In an artificial hand, a crank opens and shuts the fingers through this link. Put the origin on the crank's spindle. The crank pin, 4 mm, circles at 7.5 mm from 173 degrees (shut) to 46 degrees (open), and may overrun to 198 degrees. The fingers pivot at (32, 8), on a hub of 11 mm diameter; their 4 mm pin sits 16 mm from that pivot, at 238 degrees when shut, in a slot 3.6 mm high.

At the link's level the spindle carries a sleeve of 7 mm diameter, and the shut crank must pass its dead centre without touching it. The link carries 340 N in tension with the hand shut and 330 N in compression with it open. It is greased, and 200 are made a year.

With the hand shut, the straight line between the pins runs 0.6 mm from the spindle's centre, so a straight bar would cut through the sleeve. The link therefore hooks round it, on an arc of 7.5 mm radius, 7 mm wide. Its inner edge stays about 0.4 mm clear of the sleeve even at full overrun.

The hook's middle lies 10.6 mm off the line of force. At 340 N it bends with 3.6 N m, which puts about 230 MPa on the inner edge of a 3 mm plate. 42CrMo4 carries that with margin, and 3 mm leaves 0.3 mm each side in the slot.

The pins are 31.6 mm apart, which follows from the shut position. A shallow round relief of 6.3 mm radius clears the finger hub by 0.8 mm when open. It leaves about 6 mm of width, where the bending is lower. The outline is flat, so it is laser-cut; the two 4 mm eyes are reamed and the link is plated.

CAD program (OpenSCAD, mm):

```openscad
/*
Drive link. It hooks round the spindle, so that crank and link can pass their dead centre and lock the closed hand.

The link is drawn in its own frame: the origin is the middle of the crank pin's eye, on one face, and x runs to the fingers' pin.
SPINDLE and KNUCKLE are places in the hand's frame, where the spindle stands at (35, 2) and not at the origin.
*/

$fn = 96;

SPINDLE = [35, 2];
KNUCKLE = [67, 10];
HUB_R = 5.5;
PULLEY_TURN = 127;
CRANK_R = 7.5;
CRANK_ANGLE = 173;  // 6 degrees past dead centre: the carrying lock
LEVER_R = 16;
LEVER_ANGLE = 238;
LINK_T = 3;
LINK_PIN_D = 4;
EYE_R = 3.5;
HUB_CLEAR = 0.8;
OVERTRAVEL = 25;
eps = 0.01;

function polar(centre, radius, angle) = centre + radius * [cos(angle), sin(angle)];

function heading(a, b) = atan2(b[1] - a[1], b[0] - a[0]);

function finger_turn(pulley_turn) =
    let (
        crank = polar(SPINDLE, CRANK_R, CRANK_ANGLE - pulley_turn),
        reach = norm(crank - KNUCKLE)
    )
    (heading(KNUCKLE, crank) + 360) % 360
        + acos((pow(reach, 2) + pow(LEVER_R, 2) - pow(DRIVE_LINK_L, 2)) / (2 * reach * LEVER_R))
        - LEVER_ANGLE;

CRANK = polar(SPINDLE, CRANK_R, CRANK_ANGLE);
LEVER = polar(KNUCKLE, LEVER_R, LEVER_ANGLE);
DRIVE_LINK_L = norm(LEVER - CRANK);

// Two circles and what lies between them.
module between(a, ra, b, rb) {
    hull() {
        translate(a) rotate(heading(a, b)) circle(ra);
        translate(b) rotate(heading(a, b)) circle(rb);
    }
}

// A slot along an arc, with round ends.
module slot_arc(centre, radius, start, stop, end_r) {
    steps = 48;
    angles = [for (i = [0 : steps]) start + (stop - start) * i / steps];
    polygon(concat(
        [for (i = [0 : steps]) polar(centre, radius + end_r, angles[i])],
        [for (i = [steps : -1 : 0]) polar(centre, radius - end_r, angles[i])]
    ));
    for (angle = [start, stop])
        translate(polar(centre, radius, angle)) rotate(angle) circle(end_r);
}

furthest = polar(SPINDLE, CRANK_R, CRANK_ANGLE + OVERTRAVEL);
over = heading(furthest, SPINDLE) - heading(furthest, LEVER);
centre = polar([0, 0], CRANK_R, over);
end = [DRIVE_LINK_L, 0];
lean = heading(centre, end) + acos(CRANK_R / norm(end - centre));
crank = polar(SPINDLE, CRANK_R, CRANK_ANGLE - PULLEY_TURN);
lever = polar(KNUCKLE, LEVER_R, LEVER_ANGLE + finger_turn(PULLEY_TURN));

module link() {
    linear_extrude(LINK_T)
        difference() {
            union() {
                slot_arc(centre, CRANK_R, lean, 180 + over, EYE_R);
                between(polar(centre, CRANK_R, lean), EYE_R, end, EYE_R);
            }
            for (pin = [[0, 0], end])
                translate(pin) circle(d = LINK_PIN_D);
            // clears the knuckle's hub in the open hand
            translate(polar([0, 0], norm(KNUCKLE - crank), heading(crank, KNUCKLE) - heading(crank, lever)))
                circle(HUB_R + HUB_CLEAR);
        }
}

link();
```
